This closes a robot vacuum's right wheel well from above and holds down the wheel's swing arm. Datum: centre of the raised tyre, 68 × 16 mm.

The well's 2.2 mm wall ends at datum height. Its inner faces lie 9.5 inboard, 27.3 outboard (31 beside the gearbox), 71 ahead and 36 behind (29.5 from 10 outboard on). Screw bosses: 1 inboard, 78.4 ahead; 38.5 outboard, 8 behind; 20 outboard, 37 behind.

The arm pivots 55.7 ahead, on a sleeve, 28.8 mm at the gearbox and 28.3 mm in the inboard wall, and a 7 mm trunnion in the outboard one; the well has the lower half-cradles. The gearbox, 21.3 high, must stop there under 10 N. A horn 24.9 outboard rises to 35 above the datum; near its tip a 3.5 mm finger reaches inboard to 14 outboard and works a microswitch. Its 10 N spring runs rearward 29 up and needs an anchor 24 behind. Stop the horn at 28 degrees of drop, and hold a 12.8 × 5.8 microswitch 42 ahead, 16 outboard, 31 up. The robot's roof is 39 up. 100,000 yearly.

I mould this in ABS as a box with 2.2 mm walls standing on the well's wall. One core forms the inside and shuts off in the cradles and the roof window, so no slide is needed.

The roof is only 25 mm above the datum, because the gearbox needs no more. Over the tyre a round hood of 35.5 mm inner radius rises instead and clears the tread by 1.5 mm. The horn passes up through a window in the low roof, and the window's edge is its drop stop. Spring and switch therefore sit on top, where they can be fitted last.

Round notches of 28.9 and 7.3 mm complete the pivot's cradles. A 12 × 2 mm pad under the roof is the upper stop. The spring hooks into a notched post 8 mm long and 2.6 mm thick; 10 N at 4 mm above the roof gives about 1.5 MPa. A small corner pocket locates the switch, and glue holds it there. Three ears, 2.5 mm thick, take the screws.

The model, in build123d:

```python
"""Right wheel housing. The origin lies on the floor, midway between the wheels, with the nose towards -y and up towards +z; the brief's datum is at (-115, 0, 34)."""

import math
from build123d import *

SIDES = (1, -1)  # left, right
DRAFT = 0.5
STOUT = 2.5  # ears
THIN = 2  # low roof
ROOF_Z = 73  # underside of the shell's roof
CLEAR = 3.3
FIRST, SECOND, THIRD = (0.5, 12, 44), (0.6, 13, 50), (0.8, 12, 45)
CASE_RIM = 15
CASE_TOP = 17.5
WHEEL_D, WHEEL_W, TRACK = 68, 16, 230
AXLE_Z = WHEEL_D / 2
CASE_X = TRACK / 2 + WHEEL_W / 2 + 0.6  # the gear case's inner face
NOSE_R, TAIL_R = 14.4, 21.3  # the gear case round motor and axle
ARM_DROP = 28  # degrees
HORN, HORN_ANGLE, HORN_R = 30, 104, (9, 6)
SPRING_POST_Y = 21
WELL = [(105.5, -71, 2), (142.3, -71, 2), (142.3, -48, 4), (146, -38, 2), (146, 29.5, 2), (125, 29.5, 3.5), (125, 36, 2), (105.5, 36, 2)]
WELL_WALL, HOUSING_ROOF_Z = 2.2, 57
HOUSING_SCREWS, HOUSING_EAR_ROOTS = [(114, -78.4), (153.5, 8), (135, 37)], [(114, -72), (147, 8), (135, 30.5)]
DROP_SWITCH_AT = (131, -42.1, 65.4)
CUT = Mode.SUBTRACT
FAR = 400


def tan(degrees):
    return math.tan(math.radians(degrees))


def polar(r, angle, about=(0, 0)):
    return about[0] + r * math.cos(math.radians(angle)), about[1] + r * math.sin(math.radians(angle))


def heading(a, b):
    return math.degrees(math.atan2(b[1] - a[1], b[0] - a[0]))


def rounded(face, radius, *corners):
    near = [min(face.vertices(), key=lambda v: math.dist((v.X, v.Y), c)) for c in corners]
    return face.fillet_2d(radius, near)


def outline(*corners):
    """A polygon; a corner's third number is its radius."""
    face = Face(Wire.make_polygon([c[:2] for c in corners]))
    face = face if face.normal_at().Z > 0 else Face(Wire.make_polygon([c[:2] for c in corners[::-1]]))
    for c in corners:
        if len(c) > 2 and c[2]:
            face = rounded(face, c[2], c[:2])
    return face


def rect(x0, x1, y0, y1, r=0):
    return outline((x0, y0, r), (x1, y0, r), (x1, y1, r), (x0, y1, r))


def pad(size, at=(0, 0), r=0, grow=0):
    return rect(at[0] - size[0] / 2 - grow, at[0] + size[0] / 2 + grow, at[1] - size[1] / 2 - grow, at[1] + size[1] / 2 + grow, r)


def disc(d, at=(0, 0)):
    return Face(Wire.make_circle(d / 2, Plane(origin=(at[0], at[1], 0))))


def hull(*circles):
    """The outline that a band takes round circles (centre, radius), given anticlockwise."""
    pairs = list(zip(circles, circles[1:] + circles[:1]))
    ways = [heading(a, b) - math.degrees(math.acos((ra - rb) / math.dist(a, b))) for (a, ra), (b, rb) in pairs]
    edges = []
    for k, ((a, ra), (b, rb)) in enumerate(pairs):
        turn = (ways[k] - ways[k - 1]) % 360
        edges.append(Edge.make_three_point_arc(*[polar(ra, ways[k - 1] + turn * t, a) for t in (0, 0.5, 1)]))
        edges.append(Edge.make_line(polar(ra, ways[k], a), polar(rb, ways[k], b)))
    return Face(Wire(edges))


def merged(*faces):
    return (faces[0] + faces[1:]).faces()[0]


def inset(face, by):
    return Face(face.outer_wire().offset_2d(-by)) if by else face


def prism(sketch, z0, z1, draft=DRAFT):
    """The sketch, laid at z0 and drawn to z1; it narrows on the way by the draft."""
    way, solids = math.copysign(1, z1 - z0), []
    for face in sketch.faces():
        solid = Solid.extrude(Pos(Z=z0) * face, (0, 0, z1 - z0))
        if draft:
            walls = [f for f in solid.faces() if abs(f.normal_at().Z) < 0.5]
            solid = solid.draft(walls, Plane(origin=(0, 0, z0), z_dir=(0, 0, way)), draft)
        solids.append(solid)
    return solids[0] if len(solids) == 1 else Compound(solids)


def slab(sketch, z0, z1):
    return prism(sketch, z0, z1, 0)


def across(sketch, x0, x1):
    """A side view (y, z) drawn along x."""
    return Plane.YZ * slab(sketch, x0, x1)


def rod(d, z0, z1, at=(0, 0)):
    return slab(disc(d, at), z0, z1)


def notch(d, at, up=FAR):
    """A round-bottomed notch (across, z), open upward; downward if up is negative."""
    flare = abs(up) * tan(1)
    a, b = (at[0] - d / 2, at[1]), (at[0] + d / 2, at[1])
    sides = Wire.make_polygon([b, (b[0] + flare, at[1] + up), (a[0] - flare, at[1] + up), a], close=False)
    return Face(Wire([*sides.edges(), Edge.make_three_point_arc(a, (at[0], at[1] - math.copysign(d / 2, up)), b)]))


def spacing(stage):
    return stage[0] * (stage[1] + stage[2]) / 2


ARM_L = spacing(FIRST) + spacing(SECOND) + spacing(THIRD)
HORN_TIP = polar(HORN, HORN_ANGLE)
HORN_X = CASE_X + (CASE_RIM + CASE_TOP) / 2
ARM_SPRING_Z = AXLE_Z + HORN_TIP[1]


def well_plan(grow=0, side=1):
    return inset(outline(*[(side * x, y, r) for x, y, r in WELL]), -grow)


def housing_body(by=0):
    """The wheel housing's outside, or its room."""
    plan, roof = well_plan(WELL_WALL - by), HOUSING_ROOF_Z + THIN - min(by, THIN)
    hood = across(disc(WHEEL_D + 7.4 - 2 * by, (0, AXLE_Z)), 0, FAR) & prism(plan & rect(0, WELL[5][0] + 1.6 - by, -FAR, FAR), AXLE_Z, ROOF_Z)
    return prism(plan, AXLE_Z, roof).fuse(hood).clean()


def make_left_wheel_housing():
    top, (sx, sy, _) = HOUSING_ROOF_Z + THIN, DROP_SWITCH_AT
    lean = HORN_ANGLE - ARM_DROP - math.degrees(math.acos((HORN_R[0] - HORN_R[1]) / HORN))
    stop = (HORN_R[0] - (top - AXLE_Z) * math.sin(math.radians(lean))) / math.cos(math.radians(lean)) - ARM_L  # where the horn meets the roof
    with BuildPart() as housing:
        add(housing_body())
        add([slab(hull((at, 3.6), (root, 4)), AXLE_Z, AXLE_Z + STOUT) for at, root in zip(HOUSING_SCREWS, HOUSING_EAR_ROOTS)])
        add(housing_body(WELL_WALL), mode=CUT)
        add([rod(CLEAR, AXLE_Z, AXLE_Z + STOUT, at) for at in HOUSING_SCREWS], mode=CUT)
        add([across(notch(2 * NOSE_R + 0.1, (-ARM_L, AXLE_Z), -3), 102, 107), across(notch(7.3, (-ARM_L, AXLE_Z), -3), 141, 146)], mode=CUT)
        add(slab(merged(rect(sx - 3.4, WELL[1][0] - 0.5, WELL[0][1] + 0.5, sy - 5.4), rect(HORN_X - 1.8, WELL[1][0] - 0.5, sy - 8, stop)), HOUSING_ROOF_Z, top), mode=CUT)  # window for the horn
        add(slab(pad((12, 2), (CASE_X + 9.5, 0)), AXLE_Z + TAIL_R, HOUSING_ROOF_Z))  # the arm's upper stop
        add(prism(rect(HORN_X - 1.3, HORN_X + 1.3, SPRING_POST_Y, SPRING_POST_Y + 8), top, ARM_SPRING_Z + 4))
        add(across(notch(1.6, (SPRING_POST_Y + 3.4, ARM_SPRING_Z + 0.4), 5), HORN_X - 2, HORN_X + 2), mode=CUT)  # takes the spring's hook
        for s in SIDES:  # pocket of the drop switch
            add(prism(outline(*[(sx + s * x, sy + y) for x, y in ((2.95, -3.5), (4.4, -3.5), (4.4, 3), (1.2, 3), (1.2, 1.55), (2.95, 1.55))]), top, top + 11))
    return housing.part


result = mirror(make_left_wheel_housing(), Plane.YZ)
```
